Design the plate between diaphragm and valves in a small vacuum pump. Datum: the crankcase's top face, on the chamber's axis, Z up. The case is 40 mm square, with M3 threads at (±16, ±16). The diaphragm's rim, 35.4 mm across and 2 mm thick, must be squeezed to 1.5 mm. At top of stroke its 14 mm retainer reaches Z 5.45; the fold slopes from Z 4 to radius 15. Dead volume limits the vacuum. A 28 mm rubber valve sheet fills Z 8 to 9.5, under a cover that is flat but for the +Y flap's pocket and a 0.4 mm ridge round it, which presses the sheet onto the plate. Its flaps are 5 mm wide, from X −6 to 3.5, at Y ±5. The −Y flap opens 5.5° downward for suction, and needs sealing round it; the +Y flap covers the outlet at X 1. The sheet has 2 mm holes at (10.5, 0) and (−9.8, ±4). Case and cover each have a 2 mm peg at (11.5, −17.3). Moist air, −70 kPa to 1 bar, 5 to 40 °C. 3,000 yearly.

Small dead volume and flat, stiff seats decide this plate. I mould it in glass-filled nylon, with every feature facing up or down, so a simple two-part mould makes it.

Underneath, a recess 1.5 mm deep squeezes the diaphragm's rim by 25%, and the frame round it lands on the case as a stop. The roof follows the fold and clears the retainer by 0.45 mm.

On top, the suction flap opens into a pocket whose floor slopes with it, from 0.2 to 1 mm deep, so little air stays behind. Its 3 mm hole is centred 1 mm beyond the flap's tip, where the open flap can't block it. A ridge 0.4 mm high squeezes the sheet round the pocket from 1.5 to 1.1 mm. The 3 mm outlet opens in a flat seat, which the flap overlaps by 1 mm.

Three pegs locate the sheet. The off-centre hole takes both neighbours' pegs, so the head fits one way only. A moat round the seats avoids thick sections.

The part in OpenSCAD (millimetres):

```openscad
// Valve plate.

$fn = 96;

DRAFT = 1;
FINE_DRAFT = 0.6;
SIGNS = [[-1, -1], [1, -1], [1, 1], [-1, 1]];
THROW = 2.2;
HEAD = 40;
DECK = 27;
HEAD_SCREWS = [for (s = SIGNS) s * 16];
KEY = [11.5, -17.3];  // off-centre pegs let the head go together one way only
FOLD_R = 7;
CHAMBER_R = 15;
BEAD_R = 16.2;
RIM_SEAT_R = 18.3;
DIAPHRAGM_T = 2;
SQUEEZED_T = 1.5;
RETAINER_T = 1.5;
ROD_HEAD = DECK + (DIAPHRAGM_T - SQUEEZED_T) / 2;  // underside of the diaphragm's clamped middle at mid stroke; like DECK, measured from the crank's axis
ROOF = ROD_HEAD - DECK + SQUEEZED_T + RETAINER_T + THROW + 0.45;
PLATE_T = 8;
SEAT_D = 24;
SHEET_T = 1.5;
LAND_W = 1.2;
LAND_H = 0.4;
PORT_Y = 5;
PORT_D = 3;
FLAP_ROOT = -6;
SEAT_X = 1;
EXIT_X = 4.5;
FLAP_W = 5;
LIFT = 1;
SLIT_W = FLAP_W + 2;
FLAP_ROUND = 0.4;
FLAP_OPEN = 5.5;
PEG_D = 2;
PEGS = [[10.5, 0], [-9.8, -4], [-9.8, 4]];

top = PLATE_T + SHEET_T;
corner_r = 1.5;
moat_z = 4;
eps = 0.01;

function slope(length, angle = DRAFT) = length * tan(angle);

// Points of the arc from a to b that rises by sagitta to the left of the chord.
function sagitta_arc(a, b, sagitta, n = 32) =
    let (
        chord = norm(b - a),
        along = (b - a) / chord,
        left = [-along[1], along[0]],
        r = (chord * chord / 4 + sagitta * sagitta) / (2 * sagitta),
        centre = (a + b) / 2 - left * (r - sagitta),
        half = asin(chord / 2 / r)
    )
    [for (i = [0 : n])
        let (t = half * (2 * i / n - 1))
        centre + r * (along * sin(t) + left * cos(t))];

// A body of revolution about Z from its half section [r, z].
module turned(points) {
    rotate_extrude($fn = 180) polygon(points);
}

// A boss, d across at z0, that narrows toward z1.
module peg(d, z0, z1, draft = FINE_DRAFT) {
    translate([0, 0, z0 - eps])
        cylinder(h = z1 - z0 + eps,
                 r1 = d / 2 + slope(eps, draft),
                 r2 = d / 2 - slope(z1 - z0, draft));
}

// A cored through hole, d across at z0, that narrows toward the underside.
module cored_hole(d, z0, draft = FINE_DRAFT) {
    translate([0, 0, -eps])
        cylinder(h = z0 + 2 * eps,
                 r1 = d / 2 - slope(z0 + eps, draft),
                 r2 = d / 2 + slope(eps, draft));
}

// The outline of the slit round a flap, or of the pocket into which it lifts.
module tongue(y, tip = EXIT_X + 2, width = SLIT_W) {
    r = FLAP_ROUND * width;
    hull() {
        translate([FLAP_ROOT, y - width / 2]) square([1, width]);
        for (s = [-1, 1])
            translate([tip - r, y + s * (width / 2 - r)]) circle(r);
    }
}

// The room into which a flap lifts; its floor follows the open flap, for little dead volume.
module pocket(y) {
    intersection() {
        translate([0, 0, PLATE_T - LIFT])
            linear_extrude(LIFT + LAND_H + eps) tongue(y);
        translate([FLAP_ROOT, 0, PLATE_T - 0.2])
            rotate([0, FLAP_OPEN, 0])
                translate([-1, -HEAD / 2, 0]) cube([HEAD, HEAD, PLATE_T]);
    }
}

// The sealing ridge round a pocket, before the pocket is cut;
// it is narrow so that the squeezed sheet does not bow the cover.
module land(y) {
    translate([0, 0, PLATE_T - eps])
        linear_extrude(LAND_H + eps) offset(r = LAND_W) tongue(y);
}

// The seat for the diaphragm's rim, and the roof that follows fold and retainer at the top of the stroke.
module chamber() {
    rim = [CHAMBER_R + 0.6, SQUEEZED_T];
    crest = [FOLD_R + 1, DIAPHRAGM_T + THROW + 0.5];
    turned(concat(
        [[FOLD_R + 0.5, ROOF], [0, ROOF], [0, -eps], [RIM_SEAT_R, -eps],
         [RIM_SEAT_R, 0], [RIM_SEAT_R - 0.1, SQUEEZED_T]],
        sagitta_arc(rim, crest, -0.9)
    ));
}

module body() {
    hull()
        for (s = SIGNS)
            translate(s * (HEAD / 2 - corner_r))
                cylinder(h = top, r1 = corner_r, r2 = corner_r - slope(top, FINE_DRAFT));
}

// A round island in the moat, r at the top and wider toward the floor.
module island(r) {
    translate([0, 0, moat_z - eps])
        cylinder(h = top - moat_z + 3 * eps,
                 r1 = r + slope(top - moat_z + eps),
                 r2 = r - slope(2 * eps));
}

// Cored between the rim and the valve seats.
module moat() {
    width = HEAD - 4.5;
    floor_width = width - 2 * slope(top - moat_z);
    difference() {
        translate([0, 0, moat_z])
            linear_extrude(top - moat_z + eps, scale = (width + 2 * slope(eps)) / floor_width)
                square(floor_width, center = true);
        for (at = HEAD_SCREWS) translate(at) island(3.6);
        translate(KEY) island(2.6);
    }
}

difference() {
    union() {
        difference() {
            body();
            moat();
        }
        turned([[0, moat_z - eps], [BEAD_R, moat_z - eps], [BEAD_R, moat_z],
                [SEAT_D / 2 + 0.1, 6], [SEAT_D / 2, PLATE_T], [0, PLATE_T]]);
        land(-PORT_Y);
        for (at = PEGS)  // pegs locate the valve sheet
            translate(at) peg(PEG_D, PLATE_T, top - 0.1);
    }
    chamber();
    pocket(-PORT_Y);
    for (at = [[EXIT_X, -PORT_Y], [SEAT_X, PORT_Y]])
        translate(at) cored_hole(PORT_D, PLATE_T);
    translate(KEY) cored_hole(PEG_D + 0.35, top);
    for (at = HEAD_SCREWS)
        translate(at) cored_hole(3.5, top);
}
```
